- Holds a below-knee limb in its liner, and passes the wearer's weight to a metal anchor at its lower end.
- Each one is for one wearer, whose limb is scanned. The sizes here are for one such limb.
- Datum: the anchor's lower end, z = 0, z up.
- Limb with liner, front to back by width: 71 x 69 mm at z = 105, 83 x 82 at 160, 90 x 87 at 195, 95 x 89 at 220.
- Anchor: 42 mm in diameter up to z = 44, flaring to 60 mm at z = 82, to be bonded in. A clamp collar occupies z = 0 to 11.
- A 6 mm lock plunger comes out on the left at z = 26.
- The knee must bend: nothing above z = 195 behind, 225 in front or 260 at the sides.
- Load: 130 kg and 140 Nm. Sweat and daily wear.
- 300 a year.

No two sockets are alike, so any mould or plaster form would serve once. Printing in PA12 powder goes straight from the scan to the piece.

Inside, the shape follows the limb. The wall is 5.5 mm at z = 105, 4 mm at z = 160 and 3.5 mm above. At z = 105 the section is roughly a tube of 81 mm outside and 70 mm inside, so 140 Nm / 23,000 mm³ gives 6 MPa. The anchor passes the bending on lower down, at its rim at z = 82. There the socket is 76 x 74 mm outside, round a 60.6 mm bore that lies off its middle and leaves 4.1 mm of wall behind, so 140 Nm / 18,700 mm³ gives 7.5 MPa, still low for this nylon.

The neck is bored 0.3 mm a side over the anchor for the adhesive. Its wall there is as thin as 1.2 mm, which is enough because the anchor carries the moment. A printed bore strays by some 0.3 mm in diameter: with a gap of 0.1 mm a side it could come out 0.1 mm smaller than the anchor, while 0.3 mm still leaves 0.15 mm a side. The socket begins at z = 12, clear of the collar, and a 7 mm hole lets the plunger out. The brim is low behind for the bent knee, higher in front, and rises to z = 252 at the sides to steady the limb. Square edges would dig into the liner and the thigh as the knee bends, so both are rounded to 1.5 mm all the way round, for which the 3.5 mm wall has room.

The part in CadQuery (millimetres):

```python
"""Socket."""

import math
import cadquery as cq


def sin(degrees):
    return math.sin(math.radians(degrees))


def cos(degrees):
    return math.cos(math.radians(degrees))


SOCKET_WALLS = (5.5, 4, 3.5, 3.5, 3.5)
SOCKET_ROWS = [(0, -22.5, 23, 22.5, 2, 2, 0), (20, -22.5, 24.5, 23, 2, 2, 0), (42, -22.5, 26, 23.5, 2, 2, 1), (54, -27, 32, 29, 2, 2, 2), (70, -32, 39, 35, 2, 2, 3),
               (105, -38, 44, 40, 2, 2, 3), (160, -44, 47, 45, 2, 2, 2), (195, -44, 53, 47, 2, 2, 4), (220, -44, 58, 48, 2, 2, 7), (265, -44, 60, 49, 2, 2, 8)]
LIMB_ROWS = [(44.2, -13, 13, 13, 2, 2, 0), (50, -19.2, 19.2, 19.2, 2, 2, 0), (64, -23.5, 23.5, 23.5, 2, 2, 0), (82, -28.8, 28.8, 28.8, 2, 2, 0),
             *[(z, a + wall, b - wall, h - wall, *rest) for (z, a, b, h, *rest), wall in zip(SOCKET_ROWS[5:], SOCKET_WALLS)]]
SOCKET_TRIM = [(70, 215), (44, 216, 36), (12, 252, 25), (-20, 252, 18), (-36, 186, 14), (-60, 184), (-60, 280), (70, 280)]  # the front arc runs out past the wall, and leaves no sliver of flat in the way of the brim's rounding
BRIM_R = 1.5
LOCK_BUTTON_Z = 26
LOCK_BUTTON_D = 6
ANCHOR_R = 21
ANCHOR_FLOOR = 44
ANCHOR_RIM = (30, 82)
GLUE_GAP = 0.3  # a printed bore strays by 0.3 in diameter
COLLAR_H = 11


def even(rows, count):
    """Rows at even steps, on curves that pass through the given ones without overshoot."""
    steps = [math.hypot(b[0] - a[0], max(abs(v - u) for u, v in zip(a[1:4], b[1:4]))) for a, b in zip(rows, rows[1:])]
    rates = [[(v - u) / h for u, v in zip(a, b)] for a, b, h in zip(rows, rows[1:], steps)]
    slopes = [rates[0], *([2 * p * q / (p + q) if p * q > 0 else 0 for p, q in zip(a, b)] for a, b in zip(rates, rates[1:])), rates[-1]]
    out = []
    for i in range(count):
        s, k = i * sum(steps) / (count - 1), 0
        while k < len(steps) - 1 and s > steps[k]:
            s, k = s - steps[k], k + 1
        t, h = s / steps[k], steps[k]
        out.append([(1 + 2 * t) * (1 - t) ** 2 * a + t * (1 - t) ** 2 * h * p + t * t * (3 - 2 * t) * b + t * t * (t - 1) * h * q
                    for a, b, p, q in zip(rows[k], rows[k + 1], slopes[k], slopes[k + 1])])
    return out


def section(row):
    """A superellipse at height row[0]."""
    z, near, far, half, n_near, n_far, widest = row
    points = []
    for angle in range(0, 360, 15):
        n, reach = (n_far, far - widest) if cos(angle) > 0 else (n_near, widest - near)
        r = (abs(cos(angle)) ** n + abs(sin(angle)) ** n) ** (-1 / n)
        points.append(cq.Vector(widest + reach * r * cos(angle), half * r * sin(angle), z))
    curve = cq.Edge.makeSpline(points[12:] + points[:12], periodic=True, parameters=list(range(25)))
    return cq.Wire.assembleEdges([curve])


def skin(rows, count=16):
    """A smooth solid along z through rows."""
    return cq.Workplane(obj=cq.Solid.makeLoft([section(row) for row in even(rows, count)]))


# Side view (x, z) of what is cut away above the brim
trim = cq.Workplane("XZ").polyline([corner[:2] for corner in SOCKET_TRIM]).close().extrude(70, both=True)
for x, z, *radius in SOCKET_TRIM:
    if radius:
        trim = trim.edges(cq.selectors.NearestToPointSelector((x, 0, z))).fillet(radius[0])

collar = cq.Workplane("XY").workplane(offset=-1).circle(30).extrude(COLLAR_H + 2)

anchor = (
    cq.Workplane("XZ")
    .polyline([
        (0, 0),
        (ANCHOR_R + GLUE_GAP, 0),
        (ANCHOR_R + GLUE_GAP, ANCHOR_FLOOR),
        (ANCHOR_RIM[0] + GLUE_GAP, ANCHOR_RIM[1]),
        (ANCHOR_RIM[0] + GLUE_GAP, 110),
        (0, 110),
    ])
    .close()
    .revolve(360, (0, 0, 0), (0, 1, 0))
    .edges(cq.selectors.NearestToPointSelector((0, 0, ANCHOR_FLOOR)))
    .fillet(30)
)

lock_button = cq.Workplane("XZ", origin=(0, 0, LOCK_BUTTON_Z)).circle((LOCK_BUTTON_D + 1) / 2).extrude(-30)

socket = (
    skin(SOCKET_ROWS, count=34)
    .cut(trim)
    .cut(collar)
    .cut(anchor)
    .cut(skin(LIMB_ROWS, count=34))
    .cut(lock_button)
)

# Both edges of the brim, inside and outside
result = (
    socket.edges()
    .filter(lambda e: e.geomType() == "BSPLINE" and 180 <= e.Center().z <= 260)
    .fillet(BRIM_R)
)
```
